Cloth up to 1.5 mm thick lies on this die while an eyelet is driven down through it, and the die must cut the hole and roll the eyelet's barrel outward over a washer. The eyelet is 0.3 mm sheet with a 6 mm bore, its washer is 0.3 mm thick and just under 14 mm across, and it may come down 0.3 mm off centre, with up to 4.9 kN behind it. Measured from the press's table, the die's top must stand 14 mm up, where the flat face of the upper die stops; below, it drops into a 12 mm socket, 17 mm deep with a mouth widened to 13 mm, where an M8 screw bears on it 6.5 mm down; 4,000 are made a year.

The cutting edge and the rolling groove must stay sharp and smooth, so the die is C45, turned, hardened on its face, ground and nickel plated.

A central post 5.9 mm across fits the 6 mm barrel as a punch fits its die, and shears the cloth at its foot. Its top 0.5 mm tapers at 30° a side to 5.3 mm, which lets in a barrel about 0.3 mm off centre. Round the post a groove of 0.75 mm radius turns the barrel's edge outward.

The washer lies in a seat 14 mm across and 0.2 mm deep. That is less than its thickness, so the washer is pressed before the rims can meet. A narrow groove runs under its edge.

The 19 mm head sits on the table outside the 13 mm mouth. This ring of about 150 mm² carries 4.9 kN at some 32 MPa. The shank, 11.9 mm by 12 mm, only locates the die and reaches past the screw.

The model, in OpenSCAD:

```openscad
/* Lower die. The post's taper centres the barrel, which shears the cloth at its foot and rolls outward in the inner groove. The seat presses the washer, whose edge lies over the outer groove. */

$fn = 96;

CHAMFER = 0.3;
DIE_D = 19;
LOWER_H = 14;
SHANK_D = 11.9;
SHANK_L = 12;
SEAT_D = 14;
SEAT_DEPTH = 0.2;  // the seat is shallower than the washer is thick
RIM_GROOVE_R = 0.5;
POST_D = 5.9;  // the post's foot fits the barrel's bore as a punch fits its die
POST_LAND = 0.5;
CURL_R = 0.75;
POST_TAPER = 30;  // degrees a side; it leads in a barrel that comes down off centre
eps = 0.01;

// lower half circle, from the inside outward
function groove(x, y, r, n = $fn / 2) =
    [for (i = [0 : n]) let (a = 180 + 180 * i / n) [x + r * cos(a), y + r * sin(a)]];

module die() {
    rotate_extrude()
        polygon([
            [0, -SHANK_L],
            [SHANK_D / 2 - CHAMFER, -SHANK_L],
            [SHANK_D / 2, -SHANK_L + CHAMFER],
            [SHANK_D / 2, 0],
            [DIE_D / 2, 0],
            [DIE_D / 2, LOWER_H - CHAMFER],
            [DIE_D / 2 - CHAMFER, LOWER_H],
            [0, LOWER_H]
        ]);
}

// post taper, inner groove, seat and outer groove, from the post outward
module recess() {
    post_top_r = POST_D / 2 - POST_LAND * tan(POST_TAPER);

    translate([0, 0, LOWER_H])
        rotate_extrude()
            polygon(concat(
                [[post_top_r, eps], [post_top_r, 0]],
                groove(POST_D / 2 + CURL_R, -POST_LAND, CURL_R),
                [[POST_D / 2 + 2 * CURL_R, -SEAT_DEPTH]],
                groove(SEAT_D / 2 - RIM_GROOVE_R, -SEAT_DEPTH, RIM_GROOVE_R),
                [[SEAT_D / 2, eps]]
            ));
}

difference() {
    die();
    recess();
}
```
